Two air channels, 1.5 mm wide, run in the underside of a small actuator's body and must be sealed from each other and from the room at 0.7 MPa, 0 to 60 °C. Each lies in the floor of a pocket 3.8 mm wide and 1.15 deep, closed by a flat plate. From the unit's centre, the lines run through (−19.5, −4.8), (−22.3, −4.8), (−22.3, 7.6), (4, 7.6), (8, 4.8), (19.5, 4.8) and through (−19.5, 4.8), (−8.3, 4.8), (−8.3, −7.6), (4, −7.6), (8, −4.8), (19.5, −4.8), with bends of 2.8 mm radius; where they run side by side the pockets merge. One seal per unit, 1,500 a year, must leave the channels open.

Rubber does not compress, it only moves. A plain strip 3.6 × 1.5 mm has 5.4 mm² of section, and the pocket only 3.8 × 1.15 = 4.4 mm², so the surplus would swell into the channels. The gasket therefore has a trough facing each channel, 1.8 mm wide at its floor over a 0.8 mm web. What remains fills about 84% of the pocket.

Beside the trough stands a lip about 0.43 mm wide, roughly 0.4 mm back from the channel's edge. Squeezed from 1.5 to 1.15 mm, 23%, it seals on the pocket's floor, and the air presses it against the wall. Where the lines run together, one lip parts them.

Such a section cannot be cut from sheet, so it is compression moulded in nitrile. The mould parts at the flat back, which keeps flash off the lips. The sides have 8° of draft, and the 3.6 mm back centres the strip.

The model, in build123d:

```python
"""Passage gasket. A strip that closes both air channels: its flat back lies on the plate, and a lip rings each channel. Drawn at its free thickness."""

from build123d import *

GASKET_T, GASKET_W, GASKET_DRAFT = 1.5, 3.6, 8  # moulded nitrile of 60 Shore A, thickness within 0.1; its back centres it in the pocket
GASKET_WEB, TROUGH_W, TROUGH_DRAFT, TROUGH_R = 0.8, 1.8, 20, 0.5  # a trough under each channel gives the squeezed rubber room
RISER_X = 19.5
RISER_Y = 4.8
LANE_STEP, LANE_CROSS_X, LANE_JOG = 2.8, -8.3, (4, 8)
LANE_Y, LANE_END_X = RISER_Y + LANE_STEP, -RISER_X - LANE_STEP
LANE_A = [(-RISER_X, -RISER_Y), (LANE_END_X, -RISER_Y), (LANE_END_X, LANE_Y), (LANE_JOG[0], LANE_Y), (LANE_JOG[1], RISER_Y), (RISER_X, RISER_Y)]
LANE_B = [(-RISER_X, RISER_Y), (LANE_CROSS_X, RISER_Y), (LANE_CROSS_X, -LANE_Y), (LANE_JOG[0], -LANE_Y), (LANE_JOG[1], -RISER_Y), (RISER_X, -RISER_Y)]


def lanes(width):
    """Both air lanes as strips of that width."""
    with BuildSketch() as strips:
        for corners in (LANE_A, LANE_B):
            with BuildLine(mode=Mode.PRIVATE) as path:
                FilletPolyline(*corners, radius=LANE_STEP)
            SlotArc(path.wire(), width)
    return strips.sketch


with BuildPart() as gasket:
    extrude(lanes(GASKET_W), amount=GASKET_T, dir=(0, 0, 1), taper=GASKET_DRAFT)
    extrude(Plane.XY.offset(GASKET_WEB) * lanes(TROUGH_W), amount=GASKET_T - GASKET_WEB, taper=-TROUGH_DRAFT, mode=Mode.SUBTRACT)
    fillet(gasket.edges().filter_by(Plane.XY).group_by(Axis.Z)[1], TROUGH_R)

result = gasket.part
```
